- Fills the gap below a robot's cargo door and leads spilled drinks outward. 2,000 a year; visible, wiped daily.
- Datum: top of a 3 mm aluminium floor and its front edge. The floor's corners have a radius of 66 mm, centred 136 mm from the centre line.
- The floor has two 4.5 mm holes for 4.2 × 16 mm tapping screws, 12 mm behind its front edge and 70 mm either side of the centre line.
- A skirt's rim surrounds the floor, up to 7 mm above it and 1 mm outside its edge. A 1.5 mm foam band is squeezed between them and must also seal the joint above the floor.
- Behind: the bay's kerb, 23.5 mm from the front edge, with a 6 × 6 mm foam strip on its face, top at height 39. The strip should be squeezed by about a third.
- Beside the kerb, the bay's flange stands 21 mm behind the front edge and reaches 158 mm from the centre line.
- Above: the door's soft edge comes down to height 41 mm.
- Upright guards stand at the sides, three on each. Measured behind the front edge and from the centre line, they take up 26.5–36.5 × 156.5–171.5, 43.5–53.5 × 173–188 and 58.5–68.5 × 171.5–186.5 mm. The door's arm comes down between the first two, to height 46 mm.
- Something caught under the door presses with up to 46 N.

Water decides the shape. The top is at 39 mm, level with the foam strip and 2 mm under the door. Its rear edge comes to about 4 mm from the kerb, which squeezes the 6 mm strip by a third. In front a slope falls 12 mm over 8 mm, so liquid runs off outside.

The foot is flush with the floor's edge, and one foam band therefore seals across both. The sides lean in by only 1 degree.

It is a hollow moulding in black PC-ABS with 3 mm walls, open downward, so the tool needs no slides. It is fed at its foot, where the skirt covers the mark.

The ends wrap round the corners to 59 mm behind the front, with a stepped inner outline that leaves the guards free.

Two bosses, 70 mm either side of the middle, reach from the top wall to the floor. They take tapping screws from below and carry the 46 N straight down.

The part in CadQuery (millimetres):

```python
"""Sill. The flared foot under the cargo door, which stops 2 mm above it.

In the robot's coordinates: the floor's top is z = 258, its front edge is x = -236, and the front faces -x.
"""

import math

import cadquery as cq

CORNER_X, CORNER_Y = 170, 136  # centres of the four plan corners
CABINET_R = 66
WALL = 3
DOOR_LIP_X = -217
SILL_TOP, SILL_SLOPE = 297, (8, 12)
SILL_OPENING = [(DOOR_LIP_X, 160), (-210.5, 172.5), (-201, 172.5), (-201, 184), (-194, 189), (-177, 189), (-177, 220)]  # clear of the bay's flange and the guards, and open under the door's arm
SILL_BOSS_D, SILL_PILOT, SILL_PILOT_DEPTH = 8.4, 3.4, 33
FLOOR_Z, FRAME_T = 255, 3
FLOOR_TOP = FLOOR_Z + FRAME_T
SILL_SCREWS = [(-224, y) for y in (-70, 70)]
FAR = 600  # length of a cut that goes through everything


def plan(radius):
    """The robot's plan at a corner radius: all such plans are parallel."""
    return cq.Sketch().rect(2 * (CORNER_X + radius), 2 * (CORNER_Y + radius)).vertices().fillet(radius)


def prism(radius, z0, z1, taper=0):
    return cq.Workplane("XY", origin=(0, 0, z0)).placeSketch(plan(radius)).extrude(z1 - z0, taper=taper)


def sill_body(inset=0):
    """The drafted foot, with its top edge sloped: SILL_SLOPE is measured along the top and down the side."""
    radius, top, lean = CABINET_R - inset, SILL_TOP - inset, math.radians(1)
    across, down = [s * (1 - inset / 20) for s in SILL_SLOPE]
    shoulder = top - down * math.cos(lean)
    shoulder_r = radius - (shoulder - FLOOR_TOP) * math.tan(lean)
    slope = math.degrees(math.atan2(across + down * math.sin(lean), top - shoulder))
    return prism(radius, FLOOR_TOP, shoulder, 1).union(prism(shoulder_r, shoulder, top, slope))


def screw_cones(r1, r2, height):
    cone = cq.Solid.makeCone(r1, r2, height)
    return (
        cq.Workplane("XY", origin=(0, 0, FLOOR_TOP))
        .pushPoints(SILL_SCREWS)
        .eachpoint(lambda loc: cone.moved(loc), useLocalCoordinates=True)
    )


sill = sill_body().cut(sill_body(WALL))

# the opening widens in three steps towards the back
for step in (SILL_OPENING[:2], SILL_OPENING[3:5], SILL_OPENING[6:]):
    half = [*step, (FAR / 2, step[-1][1])]
    opening = (
        cq.Workplane("XY", origin=(0, 0, FLOOR_TOP))
        .polyline([(x, -y) for x, y in half] + half[::-1])
        .close()
        .extrude(SILL_TOP - FLOOR_TOP, taper=0.6)
    )
    sill = sill.cut(opening)

sill = sill.union(screw_cones(SILL_BOSS_D / 2, SILL_BOSS_D / 2 + 0.4, SILL_TOP - WALL - FLOOR_TOP + 1))
sill = sill.cut(screw_cones(SILL_PILOT / 2, SILL_PILOT / 2 - 0.35, SILL_PILOT_DEPTH))

result = sill
```
